In a small indoor walking robot, this upright links the leg's top plate to the ankle servo, which sits in the foot behind it. From the ankle axis, the top plate's underside is 28 mm up. That plate is 21.6 mm wide, with open notches 3.2 mm wide and 4.15 mm deep in both edges, and an M3 screw that reaches up to 6.4 mm below it in the middle. A single-arm horn lies on the upright's front, pointing up, with a 7.2 mm hub through the plate and 1.7 mm tapping screws 8.6 and 13.8 mm above the axis. The servo's gear cover is 3.9 mm behind the horn's face, and the lower screw's 0.7 mm head must pass it. The foot's sole, 19.3 mm below the axis, tilts up to 90° each way. Stall torque is 0.18 N m. Make 6,000 a year.

At stall, the two horn screws and the hub pass 0.18 N m into the plate, about 0.18 / (0.0086 + 0.0138) = 8 N per screw. Laser-cut acrylic of 2.7 mm carries that, and its thickness leaves 1.2 mm to the gear cover for the 0.7 mm screw head.

The plate is 21.6 mm wide, like the top plate. Its lower end is a half circle about the ankle axis, so it keeps 8.5 mm from the sole at every angle.

Two 4 mm tabs at the edges fit the notches, with 0.4 mm lead-ins. Between them a T-slot 8.5 mm deep holds the M3 nut and takes the screw's tip. It ends 4.7 mm above the upper horn screw's hole. The top plate rests only on the shoulder between its notches, which ends 10.8 - 4.15 = 6.65 mm from the screw's axis. If the joint pivots there, the screw pulls with 0.18 / 0.00665 = 27 N, about 27 / ((5.5 - 3.2) × 2.7) = 4.4 MPa where the nut bears on the acrylic.

CAD program (CadQuery, mm):

```python
"""Leg front."""

import cadquery as cq

T = 2.7
PLAY = 0.3  # round the horn's hub, on the diameter
TAB_LEAD_IN = 0.4
M3_HOLE = 3.2
HORN_SCREW_HOLE = 2.0
NUT_POCKET_W, NUT_POCKET_H = 5.7, 2.7  # for an ISO 4032 M3 nut
NUT_SEAT = 2.8  # from a plate's shoulder to its nut
T_SLOT_DEPTH = 8.5
HORN_HUB_D = 7.2
HORN_HOLES = (6.0, 8.6, 11.2, 13.8, 16.4)
ANKLE_HORN_SCREWS = (HORN_HOLES[1], HORN_HOLES[3])
LEG_W = 21.6
LEG_H = 28.0
LEG_TAB = 4.0

# Screw channel and nut pocket, from the shoulder down
t_slot = (
    cq.Workplane("XY")
    .moveTo(0, LEG_H - T_SLOT_DEPTH / 2)
    .rect(M3_HOLE, T_SLOT_DEPTH)
    .extrude(T)
    .moveTo(0, LEG_H - NUT_SEAT - NUT_POCKET_H / 2)
    .rect(NUT_POCKET_W, NUT_POCKET_H)
    .extrude(T)
)

# From the shoulder up, with a lead-in at both corners
tabs = (
    cq.Workplane("XY")
    .center(0, LEG_H + T / 2)
    .rarray(LEG_W - LEG_TAB, 1, 2, 1)
    .rect(LEG_TAB, T)
    .extrude(T)
    .edges("|Z and >Y")
    .chamfer(TAB_LEAD_IN)
)

# Origin on the ankle axis, y up
plate = (
    cq.Workplane("XY")
    .moveTo(-LEG_W / 2, 0)
    .threePointArc((0, -LEG_W / 2), (LEG_W / 2, 0))
    .lineTo(LEG_W / 2, LEG_H)
    .lineTo(-LEG_W / 2, LEG_H)
    .close()
    .extrude(T)
    .union(tabs)
    .cut(t_slot)
    .faces(">Z")
    .workplane(origin=(0, 0, 0))
    .hole(HORN_HUB_D + PLAY)
    .pushPoints([(0, y) for y in ANKLE_HORN_SCREWS])
    .hole(HORN_SCREW_HOLE)
)

result = plate
```
